In a scissor lift under a motorised slide, the two upper rear arm ends need a common carrier that runs along a small linear guide as the lift opens, over 59 mm. Taking the guide block's mounting face as datum, with the block above it, the pivot axis lies 20 mm up and the arms' flanged bushes bear on faces 40 mm either side of centre, on shoulder screws with 8 mm of M5 thread. The block has four M3 threads, 3.5 mm deep, on a 21 × 12 mm pattern. The slide's body, 60 mm wide, fills the middle from 12 mm up. With the lift shut, another part comes to 10 mm below the datum. The hanging weight is about 100 N, and at worst all of it acts here, up or down. A year's need is 150.

The pivots lie beside the slide's body while the guide block lies under it, so the piece has to be a U: a plate under the block with an ear up each side. It is milled from one block of 6061-T6, which keeps both pivots on one line, and black anodised.

The plate is 5 mm thick. An M3 × 8 countersunk screw then enters the block by 3 mm of its 3.5 mm thread, and 5 mm stay free below when the lift is shut. Sunk heads keep that gap clear.

The ears start 30.8 mm from the centre, which leaves 0.8 mm beside the slide's body, and end at the 40 mm bearing faces. That makes them 9.2 mm thick, enough for all 8 mm of the shoulder screws' thread. They rise 29 mm, 9 past the pivot axis. The piece is 26 mm long. With 100 N on two ears, these sizes come from the fits and not from strength.

CAD program (CadQuery, mm):

```python
"""Upper crosshead. The guide block's mounting face is z = -219, with the block above it; the pivot axis is at z = -199."""

import cadquery as cq

Y_BASE = -207
SLIDE_W = 60
PIVOT_Z = -199
INNER_X = 40
CLEAR = {2: 2.4, 3: 3.4, 4: 4.5, 5: 5.5, 6: 6.6, 8: 9, 10: 11}

LIFT_BLOCK_H = 12
LIFT_BLOCK_SCREWS = [(x, y) for x in (-10.5, 10.5) for y in (-6, 6)]


def eared(half, y0, y1, under, floor):
    """A plate under the Y slide with an ear up each side of it."""
    side = [(half, under), (half, PIVOT_Z + 9), (SLIDE_W / 2 + 0.8, PIVOT_Z + 9), (SLIDE_W / 2 + 0.8, floor)]
    return (
        cq.Workplane("XZ", origin=(0, y1, 0))
        .polyline(side + [(-x, z) for x, z in side[::-1]])
        .close()
        .extrude(y1 - y0)
    )


top = Y_BASE - LIFT_BLOCK_H

result = (
    eared(INNER_X, -13, 13, top - 5, top)
    .faces("<Z")
    .workplane(origin=(0, 0, 0))
    .pushPoints(LIFT_BLOCK_SCREWS)
    .cskHole(CLEAR[3], 2 * 1.12 * 3, 90)
    .faces(">X")
    .workplane(origin=(0, 0, PIVOT_Z))
    .hole(5)
)
```
